Design the blade for the clockwise propellers of a folding quadcopter, seen from above. Two make a propeller of 470 mm diameter with a pitch of about 215 mm. At 4,800 rpm each lifts 16 N, centred some 150 mm from its pivot.

The pivot is the datum and lies 22 mm from the shaft. The blade turns there on a 5 mm steel sleeve, between flat shims 15 mm across that leave 4.5 mm of height. Toward the shaft, a flat block stands 8.3 mm from the pivot; the root must clear it while the blade swings 90° either way for packing. The blade opens by its own spin. Crews handle it outdoors and replace it after knocks, and pairs must match in weight. We use 1,200 a year, and money for tooling is approved.

A twisted blade that must repeat closely suits a mould, and glass-filled nylon, PA6-GF30, stands knocks. It weighs about 22 g with its middle some 100 mm from the shaft, so it pulls with 0.022 × 0.10 × 503² = 560 N.

The root is flat, 16 mm wide and 4.4 mm thick, which leaves 0.1 mm between the shims. Beside the 5.2 mm bore, 47 mm² carries the pull at 12 MPa. Lift bends the root's outer end with 16 × 140 = 2,240 N·mm, or about 43 MPa, to which the pull adds 8.

The root's end is round, 8 mm about the pivot, so it clears the block as it swings. A flat 0.6 mm deep there takes the gate, and its vestige stays inside the circle. Outward the chord grows to about 48 mm, then narrows to 17 mm at the tip, 213 mm out. The angle falls from 23° to 8.5°, which holds the pitch at 208 to 221 mm from 80 mm outward; nearer the root it drops, to 155 mm where the chord is widest.

The part in CadQuery (millimetres):

```python
"""CW blade."""

import math
import cadquery as cq

ROOT_W = 16
ROOT_T = 4.4
ROOT_L = 10
BLADE_BORE = 5.2
GATE_SINK = 0.6  # the gate lies on a flat at the root's end, so that its vestige stays inside the root's circle and clears the block
GATE_X = GATE_SINK - ROOT_W / 2
BLADE_ROWS = [  # from the pivot: span, leading edge, trailing edge, thickness, pitch angle
    (ROOT_L, ROOT_W / 2, ROOT_W / 2, ROOT_T, 0), (17, 10, 10.5, ROOT_T, 6), (26, 14, 18, 4.2, 17), (36, 17.5, 27, 4, 23), (50, 18.5, 26, 3.8, 22),
    (80, 17, 23, 3.2, 18), (120, 14.5, 18.5, 2.6, 13.5), (170, 11, 13, 2, 10), (213, 8, 8.5, 1.6, 8.5)]
BLADE_SECTIONS, BLADE_LAND, BLADE_CAMBER, BLADE_FULL = 30, 0.85, 0.04, 36


def blade_lines():
    """Evenly spaced sections, each as points (span, across, camber line, half thickness) from trailing to leading edge."""
    first, last, sections = BLADE_ROWS[0][0], BLADE_ROWS[-1][0], []
    for k in range(BLADE_SECTIONS):
        x = first + (last - first) * k / (BLADE_SECTIONS - 1)
        a, b = next((a, b) for a, b in zip(BLADE_ROWS, BLADE_ROWS[1:]) if x <= b[0] + 1e-6)
        _, lead, trail, thick, angle = (p + (q - p) * (x - a[0]) / (b[0] - a[0]) for p, q in zip(a, b))
        foil = min((x - first) / (BLADE_FULL - first), 1)  # the flat root blends into the aerofoil
        points = []
        for u in (1, 0.85, 0.7, 0.55, 0.4, 0.27, 0.16, 0.08, 0.03, 0):
            y, fullness = lead - u * (lead + trail), 2.6 * math.sqrt(u) * (1 - u)
            camber = 4 * BLADE_CAMBER * (lead + trail) * u * (1 - u) * foil
            points.append((x, y, y * math.tan(math.radians(angle)) + camber, (thick + foil * (BLADE_LAND - thick) * (1 - fullness)) / 2))
        sections.append(points)
    return sections


def make_ccw_blade():
    """Turns anticlockwise seen from above: it points along +x and leads with +y."""
    sections = []
    for points in blade_lines():
        steps = [(y - points[0][1]) / (points[-1][1] - points[0][1]) for _, y, _, _ in points]
        back, face = (
            cq.Edge.makeSpline([cq.Vector(x, y, z + way * half) for x, y, z, half in points], parameters=steps)
            for way in (1, -1)
        )
        sections.append(cq.Wire.assembleEdges([
            back,
            cq.Edge.makeLine(back.endPoint(), face.endPoint()),
            face,
            cq.Edge.makeLine(face.startPoint(), back.startPoint()),
        ]))
    gate_flat = cq.Workplane("XY").box(ROOT_W, ROOT_W, ROOT_T).translate((GATE_X - ROOT_W / 2, 0, 0))
    return (
        cq.Workplane("XY")
        .cylinder(ROOT_T, ROOT_W / 2)
        .union(cq.Workplane("XY").box(ROOT_L, ROOT_W, ROOT_T, centered=(False, True, True)))
        .cut(cq.Workplane("XY").cylinder(ROOT_T, BLADE_BORE / 2))
        .cut(gate_flat)
        .union(cq.Workplane(obj=cq.Solid.makeLoft(sections)))
    )


result = make_ccw_blade().mirror("XZ")
```
